Turning clockwise over a conical sieve, this part draws cooked pieces of up to 30 mm under itself and presses them through; turned back, it must scrape off the skins. Take the top of the sieve's flat peak as zero height. From 13 mm radius the sieve falls at 19 degrees to 53 mm, then runs flat to 58 mm, inside a collar of 60.3 mm inside radius. The part is welded to a hub with a 15 mm spigot, against a 17 mm shoulder whose underside is 2.4 mm up. It may stand no higher than 28 mm, because a bar crosses above. Food pushes up with as much as 43 N, and the crank brings 3 Nm. It is wet with acid food and washed by machine; 100,000 are made yearly.

The two directions of turning ask for two edges. The trailing edge falls at 19 degrees like the sieve and wipes its cone at a gap of just under 0.2 mm, so it scrapes when turned back but does not grind. It levels out at 52 mm radius, 1 mm before the sieve does, so over the flat rim the gap is 0.55 mm. A thin film of skins can stay there, but it covers no holes. The leading edge rises at 26 degrees. At 35 mm radius it stands 20 mm over the sieve, above the middle of a 30 mm piece, so it pulls the piece down rather than pushing it along.

Between them the surface twists evenly over 190 degrees, closing at about 1 in 6. The outer radius is 58.5 mm, which sweeps the flat rim and leaves 1.8 mm to the collar. The top stays below 23 mm.

One thickness without undercuts can be blanked and pressed, so I use 1.5 mm stainless 304. The 15.1 mm hole fits the spigot, and a flat ring round it lies against the shoulder for welding.

CAD program (CadQuery, mm):

```python
"""Blade. Zero height is the underside of its flat ring, 0.9 mm above the top of the sieve's peak."""

from math import cos, radians, sin, tan
import cadquery as cq

BOWL_T = 0.7
BAND_R = 95 + BOWL_T
CONE_SLOPE = 19
FIELD = (17, 52)
BLADE_T, BLADE_R, FLAT_R, SWEEP, LEAD_SLOPE = 1.5, 58.5, 11, 190, 26  # the mouth is 20 high at the middle of the perforated ring
BLADE_HOLE = 15.1


def sheet_section(plane, slope, radii, t):
    """A section through formed sheet: a line with rounded corners, and thickness t to its left."""
    a = radians(slope)
    rim = (FIELD[1] - FLAT_R) * tan(a)
    d1, d2 = (r * tan(abs(a) / 2) for r in radii)  # from each corner to the ends of its arc
    x1, z1 = FLAT_R + d1 * cos(a), d1 * sin(a)
    x2, z2 = FIELD[1] - d2 * cos(a), rim - d2 * sin(a)
    dx, dz = -t * sin(a), t * cos(a)
    return (
        plane.moveTo(1, 0)
        .lineTo(FLAT_R - d1, 0)
        .tangentArcPoint((x1, z1), relative=False)
        .lineTo(x2, z2)
        .tangentArcPoint((FIELD[1] + d2, rim), relative=False)
        .lineTo(BAND_R, rim)
        .lineTo(BAND_R, rim + t)
        .lineTo(FIELD[1] + d2, rim + t)
        .tangentArcPoint((x2 + dx, z2 + dz), relative=False)
        .lineTo(x1 + dx, z1 + dz)
        .tangentArcPoint((FLAT_R - d1, t), relative=False)
        .lineTo(1, t)
        .close()
        .val()
    )


def vane(turns=(0, SWEEP), slopes=(-CONE_SLOPE, LEAD_SLOPE)):
    """The screw surface: its trailing edge, along +x, follows the disc's cone and rim, and it rises clockwise."""
    sections = []
    for k in range(13):
        turn, slope = (a + (b - a) * k / 12 for a, b in (turns, slopes))
        plane = cq.Workplane("XZ").transformed(rotate=(0, -turn, 0))
        sections.append(sheet_section(plane, slope, [3, 3 + BLADE_T], BLADE_T))
    return cq.Workplane(obj=cq.Solid.makeLoft(sections))


def blade_outline():
    """A sector that sweeps the floor out to the bowl's collar, closed round the hub."""
    start, middle, end = (
        (BLADE_R * cos(radians(a)), BLADE_R * sin(radians(a))) for a in (0, -SWEEP / 2, -SWEEP)
    )
    sector = (
        cq.Workplane("XY", origin=(0, 0, -BLADE_R))
        .moveTo(*start)
        .threePointArc(middle, end)
        .lineTo(0, 0)
        .close()
        .extrude(2 * BLADE_R)
        .edges(cq.selectors.NearestToPointSelector((*end, 0)))
        .fillet(14)
        .edges(cq.selectors.NearestToPointSelector((*start, 0)))
        .fillet(2)
    )
    hub = cq.Workplane("XY", origin=(0, 0, -BLADE_R)).circle(FLAT_R - 0.8).extrude(2 * BLADE_R)
    return sector.union(hub)


floor = (
    cq.Workplane("XZ")
    .polyline([(1, 0), (FLAT_R, 0), (FLAT_R, BLADE_T), (1, BLADE_T)])
    .close()
    .revolve(360 - SWEEP, (0, 0, 0), (0, 1, 0))
)
bore = cq.Workplane("XY").circle(BLADE_HOLE / 2).extrude(BLADE_R, both=True)

result = vane().union(floor).intersect(blade_outline()).cut(bore)
```
